Five clamped stacks of insulating pieces hold a panelboard's live bars between two earthed steel rails. This piece fills the space between the left rail and the first insulator of each stack.

- Datum: the rail's inner face, on the axis of the M10 tie rod that clamps the stack.
- The rail has a 10.5 mm hole there and is flat around it.
- The insulator's end face is 44.45 mm from the rail. It is 34.2 mm across, with a 14.8 mm bore.
- An insulating sleeve, 13.5 mm outside, runs through the whole stack round the rod.
- In a fault the bar presses along the rod with about 5.1 kN (14.4 N/mm on 355.6 mm of bar), besides the rod's clamping force.
- It must insulate, resist heat from bars that run up to 65 K above the room, and not creep loose under the clamp.
- 5,000 a year.

This is a short column that must insulate and stay stiff when warm. BMC, a glass-filled polyester, does both, and as a thermoset does not soften at the bars' temperature. At 5,000 a year it is compression moulded.

The length is 44.45 mm, the whole gap. The outside is 32 mm across at the rail and tapers to 31.1 mm, so the narrow end stays within the edge of the insulator's 34.2 mm face. The bore tapers the same way, from 14.9 to 14.0 mm, and still passes the 13.5 mm sleeve. Both tapers are 0.6 degrees: the piece is moulded standing on its wide end, and the wall stays 8.5 mm thick all the way.

A notch 10 mm wide and 4 mm deep crosses the rail end. This is the weakest section, with about 450 mm² left. The fault's 5.1 kN puts 5,100/450 = 11 MPa of compression on it, in addition to the clamp.

CAD program (CadQuery, mm):

```python
"""Left spacer."""

from math import radians, tan
import cadquery as cq

RAIL_X = 143
BAR_PITCH = 82.55
STRAP_T = 4
BAR_FACES = [STRAP_T + BAR_PITCH * i for i in (-1, 0, 1)]  # left faces of the three live bars, from the panel's middle
INSULATOR_L = 20
SPACER_D, SPACER_BORE, SPACER_DRAFT, SPACER_NOTCH = 32, 14, 0.6, (10, 4)


def spacer(length):
    draft = length * tan(radians(SPACER_DRAFT))
    return (
        cq.Workplane("XZ")
        .polyline([
            (SPACER_BORE / 2 + draft, 0),
            (SPACER_D / 2, 0),
            (SPACER_D / 2 - draft, length),
            (SPACER_BORE / 2, length),
        ])
        .close()
        .revolve(360, (0, 0), (0, 1))
    )


length = RAIL_X + BAR_FACES[0] - INSULATOR_L

notch_w, notch_h = SPACER_NOTCH
notch_top = notch_w - 2 * notch_h / tan(radians(87))
notch = (
    cq.Workplane("YZ")
    .polyline([
        (-notch_w / 2, 0),
        (notch_w / 2, 0),
        (notch_top / 2, notch_h),
        (-notch_top / 2, notch_h),
    ])
    .close()
    .extrude(SPACER_D, both=True)
)

result = spacer(length).cut(notch)
```
